The top of our stage robot's torso is open round the neck, and the audience would see the neck drive. Design a red cover for it, five a year.

Heights are from the floor; x runs rearward and y sideways from the neck's axis.
- The neck post, 32 mm across, turns on that axis. Its pulley's top is at 981.5.
- The deck below has its front and rear edges at x ±72.5. Each edge has M5 threads at y ±85, height 956. The crew use knobs in front.
- The breast plate stands in front of the deck. Its neckline dips to 897 in the middle and is 252 mm wide at 930. It curves: its inner face is at x -115.5 in the middle and at x -69 at y ±170, where its top is at 924.
- Behind, a cabinet begins at x = 68, with its roof at 905.
- Near the shoulders, the arms sweep outside y ±232.

It carries only itself, indoors under stage lights.

Three faces hide the gap: a top, and a flange down the front and the rear. That is one blank with two parallel folds, in 1.5 mm aluminium 5052-H32, which folds well. It is laser cut, folded with a 2 mm inside radius, and painted red.

The top lies at 984 mm, so its underside clears the pulley by 1 mm. It is 442 mm long, which leaves 11 mm to the arms at each end. A 38 mm hole leaves 3 mm round the neck post.

The flanges differ in depth. The front one is 100 mm deep and ends at 884, which is 13 mm below the neckline and 41.5 mm behind it. From straight ahead, that stops every view within y ±153 that falls by less than 17 degrees. With eyes at 1600, one must come within 2.2 m to look in over the breast plate, and then sees the torso's inside, but not the neck's belt, which lies above the deck. The rear one is 76 mm deep and ends at 908, 3 mm above the cabinet's roof. Both are cut off at 38 degrees toward the shoulders. That leaves the front one 3 mm from the breast plate's top edge near y ±155. At 41 degrees only 0.5 mm would be left, near y ±160, and the painted sheets would rub. From y ±153 to the breast plate's ends at y ±170 one sees in under the front flange's sloping edge from straight ahead, but only as far as the shoulder's side plate and bearing housing. Farther out, the arm drive's pulley and belt show under that edge.

The flanges lie on the deck's edges and take the M5 knobs and screws through 5.5 mm holes, 28 mm below the top. No brackets are needed.

CAD program (build123d, mm):

```python
"""Collar. Drawn as it is folded: its top lies on z = 0 and the flanges rise."""

import math
from build123d import *

CLEAR = {3: 3.4, 4: 4.5, 5: 5.5, 6: 6.6, 8: 9.0}  # ISO 273 medium
SHEET, BEND_R = 1.5, 2  # folded covers
SIDES = {-1: "left", 1: "right"}
COLLAR_X, COLLAR_Y, COLLAR_TOP = 74, 221, 984
COLLAR_SLOPE, COLLAR_DEPTHS = 38, {-1: 100, 1: 76}  # the slope keeps the front flange 3 mm from the breast plate's top edge
KNOB_Y = 85
SHELF_Z = 952
SHELF_T = 8
NECK_D = 32


def at(origin=(0, 0, 0), z=(0, 0, 1), x=None):
    """A frame by its origin and directions."""
    return Location(Plane(origin, x_dir=x, z_dir=z))


DOWN = (Align.CENTER, Align.CENTER, Align.MAX)


def bore(d, depth):
    """A flat-ended hole down from each current location."""
    Cylinder(d / 2, depth, align=DOWN, mode=Mode.SUBTRACT)


def fold(a, b, height, sheet=SHEET, radius=BEND_R):
    """A square flange up from the edge a to b of a sheet on z = 0, whose metal lies to the left of that edge."""
    way = (Vector(b) - Vector(a)).normalized()
    reach = radius + sheet
    with BuildSketch(Plane(a, x_dir=(way.Y, -way.X, 0), z_dir=-way)) as section:
        with Locations((0, reach)):
            Circle(reach)
            Circle(radius, mode=Mode.SUBTRACT)
        Rectangle(reach, reach, align=Align.MIN, mode=Mode.INTERSECT)
        with Locations((radius, reach)):
            Rectangle(sheet, height - reach, align=Align.MIN)
    extrude(section.sketch, amount=(Vector(b) - Vector(a)).length, dir=way)


reach = BEND_R + SHEET
x, run = COLLAR_X - reach, max(COLLAR_DEPTHS.values()) + 10
with BuildPart() as collar:
    with BuildSketch():
        Rectangle(2 * x, 2 * COLLAR_Y)
        Circle(NECK_D / 2 + 3, mode=Mode.SUBTRACT)
    extrude(amount=SHEET)
    for end, depth in COLLAR_DEPTHS.items():
        fold((end * x, -end * COLLAR_Y), (end * x, end * COLLAR_Y), depth)
    with BuildSketch(Plane.YZ):
        for s in SIDES:
            Polygon((s * COLLAR_Y, 6), (s * COLLAR_Y, 6 + run), (s * (COLLAR_Y - run / math.tan(math.radians(COLLAR_SLOPE))), 6 + run), align=None)
    extrude(amount=COLLAR_X + 1, both=True, mode=Mode.SUBTRACT)
    with Locations(*[at((i * COLLAR_X, s * KNOB_Y, COLLAR_TOP - SHELF_Z - SHELF_T / 2), (i, 0, 0)) for i in SIDES for s in SIDES]):
        bore(CLEAR[5], SHEET)

result = collar.part
```
